This part carries both windings of an 8 VA mains transformer and insulates them from each other. Millimetres; z runs along the core's centre leg from its middle.
- Core: leg 16.5 along x and 16 along y, windows 8 wide on its ±y sides and 24 long, 40 long overall.
- Mains winding, at -z: 2,930 turns of 0.125 over the enamel. Output winding: 204 turns of 0.44, then 196 of 0.28.
- At least 6 over surfaces between the two. A separate cap, 0.6 thick, encloses the mains winding; its key, 0.6 thick and 2.5 deep, enters this part between the windings.
- Eight 1 mm pins along z, each held by a knurl of 1.2 across, at x ±12.7. Mains end: y -5.5 on both sides, y 5.5 at +x. Output end: y -5.5 and -10.5 on both sides, y 5.5 at +x. Mains pins stay 6 from the core over surfaces.
- Thermistors: a disc 6 across and 3 thick is bonded to each end flange at x 12.7, y 0, and soldered to the pins at y ±5.5 beside it.
- Case: 31.9 across x.
- Soldering heat; copper to 145 °C in a fault; flame-retardant.

Glass-filled PBT V0 keeps its shape under soldering and beside hot copper. It is moulded in one piece; the mould splits across the corners, which frees both chambers.

The bore is 16.8 x 16.3 mm, 0.15 mm of play a side, in a tube with 1 mm walls. That is at the middle; the bore's draft thins the walls to 0.9 mm at the ends. The mains chamber is 8.8 mm long: 70 turns a layer, 42 layers. The output chamber is 9.5 mm long. With 0.9 mm end flanges and a 3 mm divider the spool takes 23.1 of the window's 24 mm.

The divider has a groove 1 mm wide and 4.5 mm deep for the cap's key, which lengthens the surface path to about 8 mm. The flanges are 31.2 mm square on the output side and 30 mm on the mains side, so the cap ends flush.

Collars 20 mm wide reach 2 mm past the core's ends and screen all pins but the two at y -10.5, which stand just past the collars' edge and carry only the output. Each pin sits in a stud 3 mm high, and notches in the flanges let the wires out.

CAD program (FreeCAD, mm):

```python
"""Bobbin. Bobbin for an EI 48 core."""

import math
import FreeCAD as App
import Part
from FreeCAD import Vector

draft = 0.5
play = 0.15
core_w = 48
stack = 16.5
centre_leg, yoke, window_h = core_w / 3, core_w / 6, core_w / 2
core_h = window_h + 2 * yoke
bore_w, bore_h = stack + 2 * play, centre_leg + 2 * play
flange_w, flange_t, flange_r, flange_taper = 31.2, 0.9, 1.5, 0.1
tube_t, tube_r = 1, 0.8
tube_w, tube_h = bore_w + 2 * tube_t, bore_h + 2 * tube_t
divider = 3
keyway_w = 1
keyway_depth = 4.5
shroud_t = 0.6
primary_l = 8.8
secondary_l = 9.5
primary_z, secondary_z = -(divider + primary_l) / 2, (divider + secondary_l) / 2
bobbin_end = {-1: primary_z - primary_l / 2 - flange_t, 1: secondary_z + secondary_l / 2 + flange_t}
pin_hole = 0.99
pin_x, pin_y, far_pin_y, stud_d, stud_h = 12.7, 5.5, 10.5, 3, 3
collar_t, collar_l, collar_top = 1.1, 20, core_h / 2 + 2
inner_end_x = 11
outer_end_x = 14.3
end_offset = 2.3
notch_w = 1.2
pins = {  # net: side, y and end of the bobbin; the pins that take a lead stand at -y
    "0V": (-1, -far_pin_y, 1), "8V": (-1, -pin_y, 1), "12V": (1, -pin_y, 1), "24V": (1, -far_pin_y, 1),
    "N": (-1, -pin_y, -1), "L": (1, -pin_y, -1), "PTC": (1, pin_y, -1), "tap": (1, pin_y, 1)}
wire_ends = {  # winding: each of its ends, and the x at which it comes through the flange
    "primary": {"N": inner_end_x, "PTC": outer_end_x},
    "thick": {"0V": inner_end_x, "8V": inner_end_x, "tap": inner_end_x},
    "thin": {"tap": outer_end_x, "24V": outer_end_x}}


def rounded_rectangle(w, h, r, z):
    """A centred rectangle with rounded corners, as a wire at height z."""
    x, y = w / 2 - r, h / 2 - r
    arcs = [Part.makeCircle(r, Vector(cx, cy, z), Vector(0, 0, 1), a, a + 90)
            for cx, cy, a in ((x, y, 0), (-x, y, 90), (-x, -y, 180), (x, -y, 270))]
    edges = []
    for arc, following in zip(arcs, arcs[1:] + arcs[:1]):
        edges += [arc, Part.makeLine(arc.Vertexes[-1].Point, following.Vertexes[0].Point)]
    return Part.Wire(edges)


def drafted_block(w, h, x, z, length, taper):
    """A block that stands on a w by h rectangle at (x, 0, z), and narrows by the taper along its length."""
    inset = abs(length) * math.tan(math.radians(taper))
    wires = []
    for level, d in ((z, 0), (z + length, inset)):
        a, b = w / 2 - d, h / 2 - d
        wires.append(Part.makePolygon([Vector(x + i * a, j * b, level)
                                       for i, j in ((-1, -1), (1, -1), (1, 1), (-1, 1), (-1, -1))]))
    return Part.makeLoft(wires, True, True)


def bobbin_spool():
    """The bobbin's outside: two chambers and a grooved divider. The primary's flanges are lower by the shroud's wall."""
    tube, floor = (tube_w, tube_h, tube_r), flange_w - 2 * (shroud_t + keyway_depth)
    halves = []
    for s, length, rim in ((-1, primary_l, flange_w - 2 * shroud_t), (1, secondary_l, flange_w)):
        near, far = divider / 2, divider / 2 + length
        groove, flange = (floor, floor, flange_r), (rim, rim, flange_r)
        wires = [rounded_rectangle(*outline, s * z) for z, outline in (
            (0, groove), (keyway_w / 2, groove), (keyway_w / 2 + flange_taper, flange),
            (near - flange_taper, flange), (near, tube), (far, tube),
            (far + flange_taper, flange), (far + flange_t, flange))]
        halves.append(Part.makeLoft(wires, True, True))
    return halves[0].fuse(halves[1]).removeSplitter()


def wire_exit(net, x):
    """Where a winding's end passes the flange, beside its pin."""
    sx, y, sz = pins[net]
    return Vector(sx * x, y - math.copysign(end_offset, y), bobbin_end[sz])


bobbin = bobbin_spool()
for s, end in bobbin_end.items():
    bobbin = bobbin.cut(drafted_block(bore_w, bore_h, 0, 0, end, -draft))
    # collars reach past the yokes, and screen the thermistors and all pins but the two at far_pin_y from the core
    collar_x = (bore_w + collar_t + 2 * play) / 2
    bobbin = bobbin.fuse([drafted_block(collar_t, collar_l, x, end, s * collar_top - end, draft)
                          for x in (-collar_x, collar_x)])

# notches for the windings' ends, and a stud for each pin
for net, x in (end for ends in wire_ends.values() for end in ends.items()):
    size = Vector(flange_w - 2 * x + notch_w, notch_w, 3 * flange_t)
    corner = wire_exit(net, flange_w / 2) - size * 0.5
    bobbin = bobbin.cut(Part.makeBox(size.x, size.y, size.z, corner))
stud_top_r = stud_d / 2 - stud_h * math.tan(math.radians(2 * draft))
for sx, y, sz in pins.values():
    base, axis = Vector(sx * pin_x, y, bobbin_end[sz]), Vector(0, 0, sz)
    stud = Part.makeCone(stud_d / 2, stud_top_r, stud_h, base, axis)
    bobbin = bobbin.fuse(stud).cut(Part.makeCylinder(pin_hole / 2, stud_h, base, axis))

result = bobbin.removeSplitter()
Part.show(result)
```
